A 6 mm pitch chain of 84 links joins two axles inside a robot's hull, and it has to be retensioned as it wears by up to 2%. This piece holds the tensioning roller against the upper run. It sits on the inner face of a side wall, the datum, where an M5 screw comes through and reaches 6.9 mm inward. The chain's middle lies 12.2 mm from the wall and its near side 8.5 mm. The roller's pin has a 9.4 mm journal, centred on the chain, and an M5 stud 7.2 mm long whose first 1.3 mm has no full thread. Over the range of settings the chain pushes the roller with up to 340 N and tries to turn the piece about the wall screw with up to 1.9 N·m. A mechanic sets it from above with the deck off, and reaches the wall screw from outside with the wheel off. We need 200 a year.

Two per cent of 504 mm is 10 mm of slack. An arm with its two holes 8 mm apart takes that up as it swings down past level, and it needs no slot or spring.

One screw both clamps and pivots it. At 5 N·m an M5 pulls with about 5000 N, and friction of 0.15 at 4.5 mm radius holds 3.4 N·m against the chain's 1.9.

The thickness is 7.5 mm: half the pin's journal, 4.7 mm, taken from 12.2. It stays 1 mm clear of the chain, and both threads fit in it. A 5.2 mm counterbore, 1.6 mm deep, swallows the pin's thread run-out so that its shoulder seats flat.

It is milled from S235 flat bar, whose threads stand repeated tightening, and zinc plated. The sides are parallel and 12 mm apart, so an ordinary spanner turns it.

The part in CadQuery (millimetres):

```python
"""Idler arm. Its screw clamps it to the wall at z = 0; turned down by a spanner, it presses the idler into the chain's upper run."""

import cadquery as cq

HULL_W = 180
SIDE = HULL_W / 2
WALL = 10.5
ROOM_X = SIDE - WALL
BEARING_Z = -7
SHORT_SPACER_L = 7
KEY_L = 10
KEY_END = BEARING_Z - SHORT_SPACER_L
SPROCKET_W = 2.6
SPROCKET_Z = KEY_END - KEY_L
CHAIN_X = SIDE + SPROCKET_Z + SPROCKET_W / 2
IDLER_THROW = 8
IDLER_PIN_L = 9.4
IDLER_THREAD_D = 5
ARM_W, ARM_T, ARM_SINK_D, ARM_SINK = 12, ROOM_X - CHAIN_X - IDLER_PIN_L / 2, 5.2, 1.6

arm = (
    cq.Workplane("XY")
    .center(IDLER_THROW / 2, 0)
    .slot2D(IDLER_THROW + ARM_W, ARM_W)
    .extrude(-ARM_T)
    .faces(">Z")
    .workplane(origin=(0, 0, 0))
    .hole(IDLER_THREAD_D)
    .faces("<Z")
    .workplane(origin=(IDLER_THROW, 0, -ARM_T))
    .cboreHole(IDLER_THREAD_D, ARM_SINK_D, ARM_SINK)
)

result = arm
```
